The cables of a CNC router's carriage lie in a slack bend along the back of its beam, and roll in and out as the carriage travels. Four hangers carry them.

- Each hanger is fixed by one M5 x 35 screw, head 9.5 across, which also holds a sloping board. The screw's lock nut starts 22 below the board's face and is 6.2 high.
- Datum: the screw's axis at the board's face. The slope falls 30 degrees away from the beam, and the board's lower edge is 10 down the slope.
- Past that edge, a frame lies 6 below the level of the board's face.
- Five cables, of 7, 4, 2.5, 2 and 2 mm, lie side by side near that edge and take up about 18. They must lift out freely.
- A snag may press on the outer end with 20 N, toward the frame.
- With one screw, it must not swing round.

Yearly need: 4,000. Indoors.

A single screw can't stop rotation, so the board's edge has to. The hanger steps down 3 behind that edge with 0.3 play, and stays 3 clear of the frame. The step's inner corner is left sharp, though all others are rounded by 0.8: the board's square edge would meet such a rounding, which would hold the foot up by 0.18. Sharp does no harm here, as a snag presses this corner together.

From there an arm 11 deep reaches out as a flat floor. It ends in a lip 16 high, 33 from the screw. If the cables roll down the slope, the lip stops them. The top stays open, so the bend can lift out and lie down again.

The foot is 5 thick, which lets the 35 mm screw pass through its nut. It is also the weakest place: 20 N at the tip, 31 beyond the edge, pulls on the screw with 62 N. Where the foot meets the arm, 5.5 from the screw, that gives 62 x 5.5 / (14 x 5² / 6) = 5.8 MPa.

It is PLA, 14 wide, printed on its side, so this bending runs along the layers.

CAD program (build123d, mm):

```python
"""Cable hanger. Keeps the carriage's cables on the beam's back. It shares a screw of the sloping board, whose edge keeps it from turning.
y runs down the slope from the board's middle, so the screw stands at y = 27; z = 0 is the board's face."""

from build123d import *

RIGHT = Vector(1, 0, 0)
UP = Vector(0, 0, 1)
ADD, CUT = Mode.ADD, Mode.SUBTRACT
M5_HOLE = 5.5
BRACE_T = 14
STRUT_W = 74
STRUT_HOLES = 27
HANGER_REACH = 60


def seat(at, out=UP, across=None):
    """A frame on a face: z points out of the work."""
    return Plane(origin=at, x_dir=across, z_dir=out)


def rods(frames, d, z, mode=ADD):
    with Locations(*[f.offset(sum(z) / 2) for f in frames]):
        Cylinder(d / 2, max(z) - min(z), mode=mode)


def holes(frames, d, z):
    rods(frames, d, z, CUT)


def upright(points, z=0):
    return [seat((x, y, z), UP, RIGHT) for x, y in points]


def prism(on, points, span, mode=ADD, radius=0, sharp=None):
    """The radius rounds every corner but the one at sharp."""
    with BuildSketch(on.offset(min(span))) as outline:
        Polygon(*points, align=None)
        if radius:
            corners = outline.vertices()
            fillet(corners.sort_by_distance(sharp)[1:] if sharp else corners, radius)
    extrude(outline.sketch, max(span) - min(span), dir=on.z_dir, mode=mode)


FITTING_FOOT = 5  # the foot's thickness under the head of the M5x35

heel, step, edge = STRUT_HOLES - 7, STRUT_HOLES + 5.5, STRUT_W / 2 + 0.3
with BuildPart() as hanger:
    prism(Plane.YZ, [(heel, 0), (edge, 0), (edge, -3), (HANGER_REACH + 4, -3), (HANGER_REACH + 8, 1), (HANGER_REACH + 6, 24), (HANGER_REACH + 1, 24), (HANGER_REACH, 8),
                     (step, 8), (step, FITTING_FOOT), (heel, FITTING_FOOT)], (-BRACE_T / 2, BRACE_T / 2), radius=0.8, sharp=(edge, 0))  # the board's square edge lies in this corner
    holes(upright([(0, STRUT_HOLES)]), M5_HOLE, (0, FITTING_FOOT))

result = hanger.part
```
